We need the roof and upper walls of a drone's battery bay; it also carries electronics. 6,000 a year.

Datum: bay floor z = 0, craft's centre x = y = 0, tail toward +y.

- Pack: 34 wide, 105 long, 24 high, centred at y = 8, plus foam. It slides in from the tail.
- Bosses to stand on: tops at z = 11.5, at x ±24.5, y −28 and 62.
- Main board above: underside at z = 33.5, holes at x ±15, y ±33.
- Battery socket: body 15.6 x 8.2, axis z = 32.8, flange 2 mm ahead of its mouth at y = 84.8. Two M2.5 nuts, 20.5 apart. The plug is pushed and pulled by hand.
- Transom, the hull's tail wall: 2 mm thick, outer face at y = 85. Its opening for the socket is 31.4 wide and reaches up to z = 37.2.
- Door: two outward barbs, z 12.5 to 22.5, ledges at y = 79.2, reaching x = ±20.2. They pull aft with 11 N.
- A 9 g receiver is taped to the front.

Air must pass from pack to board.

Nearly everything here can draw in one direction, so I mould it in PC-ABS as a box open below and astern, with 1.6 mm walls and 1° of draft. The roof is at z = 27, which leaves 3 mm over the pack for foam, and the inside is about 37 mm wide.

The door's barbs catch in slots 9 mm long in the side walls. The slots run down to the open edge, so the core forms them without slides. Their rear faces lie 0.3 to 0.5 mm behind the ledges, as the draft runs.

Four posts lift the main board off the roof, and two windows of 24 x 16 mm let air through. Feet 2 mm thick reach out to the bosses.

The socket sits behind a 2 mm panel, notched for its body. Two gussets, 12 mm long, brace the panel to the roof against the plug. Its two 2.7 mm screw holes lie across the draw, so they are drilled in a jig.

The model, in FreeCAD:

```python
"""Battery tray. The bay's floor lies at z = 88.5 here. The roof and upper walls of the bay. It carries the main board and the receiver, and its rear end the battery's socket, mouth astern."""

import math
import FreeCAD as App
import Part
from FreeCAD import Vector

WALL = 2
DRAFT, FINE_DRAFT = 1, 0.6
TAIL_Y = 85  # transom
PILOT = 1.75
CLEAR = 2.4
BOSS_D = 4.6
BATTERY = (34, 105, 24)
BATTERY_Y = 8
BAY_HALF = 18.6
BAY_ROOF = 115.5
BAY_WALL = 1.6
BATTERY_PAD = (28, 12, 4)
BAY_FRONT, BAY_BACK = BATTERY_Y - BATTERY[1] / 2 - 0.75 * BATTERY_PAD[2], TAIL_Y - WALL - 0.5
TRAY_Z, TRAY_FOOT_T = 100, 2
TRAY_TOP = BAY_ROOF + BAY_WALL
TRAY_SCREWS = [(24.5, -28), (24.5, 62)]
TRAY_WINDOWS = (-12, 10)
CATCH_Y = 75
CATCH_W = 9
CATCH_TOP = 112.5
MAIN_BOARD_Z = 122
MAIN_SCREWS = [(15, -33), (15, 33)]
XT60 = dict(size=(15.6, 8.2), poles=2, pitch=7.2, pin=3.5, socket=12, nose=7.2, grip=16)
XT60_EARS = 20.5
XT60_LIP = 2
XT60_Z = 121.3
PANEL_HALF, PANEL_TOP, PANEL_Y, PANEL_GUSSET = 15.4, 125.4, TAIL_Y - 0.2, (12, 1.4)  # the tray's end, which carries that socket in the transom
SOCKET_SCREW_HOLE = 2.7


def tan(degrees):
    return math.tan(math.radians(degrees))


def both_sides(places):
    return [(side * x, y) for x, y in places for side in (-1, 1)]


def post(at, d, z0, z1, draft=0):
    """An upright round of diameter d at z0, which widens toward z1 by its draft."""
    base, axis, h = Vector(at[0], at[1], z0), Vector(0, 0, z1 - z0), abs(z1 - z0)
    if draft:
        return Part.makeCone(d / 2, d / 2 + h * tan(draft), h, base, axis)
    return Part.makeCylinder(d / 2, h, base, axis)


def pilot(at, mouth, end):
    """The drafted hole in which a tapping screw cuts its thread."""
    return post(at, PILOT + 0.05, mouth, end, -FINE_DRAFT)


def rib(a, b, t, z0, z1, draft=FINE_DRAFT):
    """An upright wall from a to b in plan, t thick at z0, which thickens toward z1 by its draft."""
    along = Vector(b[0] - a[0], b[1] - a[1], 0)
    length, h = along.Length, abs(z1 - z0)
    more = h * tan(draft)
    low, high = (0, more) if z1 > z0 else (more, 0)
    # the wedge rises along its own y
    wall = Part.makeWedge(-low, 0, -t / 2 - low, -t / 2 - high, -high,
                          length + low, h, t / 2 + low, t / 2 + high, length + high)
    turn = App.Rotation(Vector(0, 0, 1), math.degrees(math.atan2(along.y, along.x)))
    upright = App.Rotation(Vector(1, 0, 0), 90)
    wall.Placement = App.Placement(Vector(a[0], a[1], min(z0, z1)), turn * upright)
    return wall


def slot_outline(half, y, r, z):
    """A slot along x, its round ends centred at -half and half."""
    return Part.Wire([
        Part.LineSegment(Vector(-half, y - r, z), Vector(half, y - r, z)).toShape(),
        Part.Arc(Vector(half, y - r, z), Vector(half + r, y, z), Vector(half, y + r, z)).toShape(),
        Part.LineSegment(Vector(half, y + r, z), Vector(-half, y + r, z)).toShape(),
        Part.Arc(Vector(-half, y + r, z), Vector(-half - r, y, z), Vector(-half, y - r, z)).toShape(),
    ])


def barb_slots():
    """The door catches in these."""
    return rib((-BAY_HALF - 4, CATCH_Y), (BAY_HALF + 4, CATCH_Y), CATCH_W, CATCH_TOP, TRAY_Z - 1, DRAFT)


def socket_screws():
    """x and z"""
    return both_sides([(XT60_EARS / 2, XT60_Z)])


def tray_blank():
    """As it is moulded."""
    length = BAY_BACK - BAY_FRONT + BAY_WALL
    ears, (reach, gusset_t) = PANEL_Y - XT60_LIP, PANEL_GUSSET

    tray = rib((0, BAY_FRONT - BAY_WALL), (0, BAY_BACK), 2 * (BAY_HALF + BAY_WALL) + 0.4, TRAY_Z, TRAY_TOP, -DRAFT)
    top_sides = [e for e in tray.Edges if e.CenterOfMass.z > TRAY_TOP - 0.01 and abs(e.CenterOfMass.x) > 1]
    tray = tray.makeFillet(2, top_sides)

    feet = []
    for x, y in TRAY_SCREWS:
        feet.append(Part.makeLoft([
            slot_outline(x, y, 3.5, TRAY_Z),
            slot_outline(x, y, 3.5 - TRAY_FOOT_T * tan(DRAFT), TRAY_Z + TRAY_FOOT_T),
        ], True, True))
    tray = tray.fuse(feet).removeSplitter()

    tray = tray.cut(rib((0, BAY_FRONT), (0, BAY_FRONT + length + 4), 2 * BAY_HALF + 0.4, TRAY_Z, BAY_ROOF, -DRAFT))
    tray = tray.fuse([post(at, BOSS_D + 0.4, MAIN_BOARD_Z, TRAY_TOP - 0.5, DRAFT) for at in both_sides(MAIN_SCREWS)])
    tray = tray.cut([pilot(at, MAIN_BOARD_Z + 1, BAY_ROOF - 1) for at in both_sides(MAIN_SCREWS)])
    tray = tray.cut([post(at, CLEAR, TRAY_Z - 1, TRAY_Z + TRAY_FOOT_T + 1) for at in both_sides(TRAY_SCREWS)])
    tray = tray.cut(barb_slots())

    # air windows
    for y in TRAY_WINDOWS:
        window = Part.makeBox(24, 16, BAY_WALL, Vector(-12, y - 8, BAY_ROOF))
        window = window.makeFillet(4, [e for e in window.Edges if e.BoundBox.ZLength > 1])
        tray = tray.cut(window)

    # the panel with its gussets, and the notch for the socket
    tray = tray.fuse(rib((0, ears + 0.05), (0, PANEL_Y - 0.05), 2 * PANEL_HALF, PANEL_TOP, BAY_ROOF))
    tray = tray.fuse(rib((0, BAY_BACK - 2), (0, ears + 1), 2 * PANEL_HALF - 0.4, TRAY_TOP, BAY_ROOF))
    tray = tray.removeSplitter()
    drop = PANEL_TOP - TRAY_TOP - 1.5  # of the gussets' slope, over their reach
    low = Vector(-PANEL_HALF - 5, ears - 2 * reach, PANEL_TOP - 1 - 2 * drop)
    high = Vector(-PANEL_HALF - 5, ears + reach, PANEL_TOP - 1 + drop)
    under_slope = Part.Face(Part.makePolygon([low, high, Vector(low.x, high.y, low.z), low]))
    under_slope = under_slope.extrude(Vector(2 * PANEL_HALF + 10, 0, 0))
    for side in (-1, 1):
        x = side * (PANEL_HALF - gusset_t / 2 - 0.1)
        gusset = rib((x, ears - reach), (x, ears + 1), gusset_t, PANEL_TOP, TRAY_TOP - 0.5)
        tray = tray.fuse(gusset.common(under_slope))
    tray = tray.cut(rib((0, ears - 1), (0, PANEL_Y + 1), XT60["size"][0] + 0.2, TRAY_TOP, PANEL_TOP + 1))
    return tray.removeSplitter()


def pin_y(at, d, y0, y1):
    return Part.makeCylinder(d / 2, y1 - y0, Vector(at[0], y0, at[1]), Vector(0, 1, 0))


tray = tray_blank()
tray = tray.cut([pin_y(at, SOCKET_SCREW_HOLE, PANEL_Y - XT60_LIP - 0.5, PANEL_Y + 1) for at in socket_screws()])

result = tray.removeSplitter()
Part.show(result)
```
